A crankshaft for a walking sculpture is assembled from arms and round pieces. Needed: the pin that joins two arms and drives two legs.

- The arms are 6 mm thick, with inner faces 40 mm apart and 6 mm reamed bores. They grip by closing on the pin, at whatever angle and depth the shaft's bearings ask.
- Four plywood links with 6.2 mm bores turn on it side by side between the arms.
- Load: up to 130 N near the middle.
- The neighbouring frame walls are 54 mm apart, and nothing may touch them as the crank turns. They reach 12 mm below the crank's axis; the pin circles 37 mm from it, and can pass under them when it is lowest.
- To free the links, the pin is drawn out sideways after the arms are loosened.
- Indoor air, no lubrication. Six a year.

Arms that may grip at any angle and depth call for a plain cylinder with no flats, grooves or shoulders. The same plainness lets the pin slide out through an arm.

It is 6 mm stainless bar, 52 mm long: 40 between the arms and 6 in each. Its ends are therefore flush with the arms' outer faces and stay 1 mm from the walls. With 130 N in the middle of 40 mm, the bending moment is 1,300 N mm and the stress 1,300 / 21.2 = 61 MPa, low for this steel.

Bright drawn bar already has the size and finish that bores and links need, so only the ends are worked on the lathe: faced, with 0.5 mm chamfers that lead the pin through arms and links. Stainless stays clean without oil, which would soak into the wood.

The model, in CadQuery:

```python
"""Crank pin. With the crank turned so that it is lowest and both arms loosened, it slides out under the frame walls and frees the links."""

import cadquery as cq

PLY = 6.0
RIB_PITCH = 60
BAY_WIDTH = RIB_PITCH - PLY
WEB_THICKNESS = 6
WEB_GAP = 1
WEB_SPAN = BAY_WIDTH - 2 * (WEB_GAP + WEB_THICKNESS)
CRANK_PIN_D = 6
CRANK_PIN_LENGTH = WEB_SPAN + 2 * WEB_THICKNESS
SHAFT_CHAMFER = 0.5
diameter = CRANK_PIN_D
length = CRANK_PIN_LENGTH
lead_in = SHAFT_CHAMFER

result = (
    cq.Workplane("XY")
    .circle(diameter / 2)
    .extrude(length)
    .edges("%CIRCLE")
    .chamfer(lead_in)
)
```
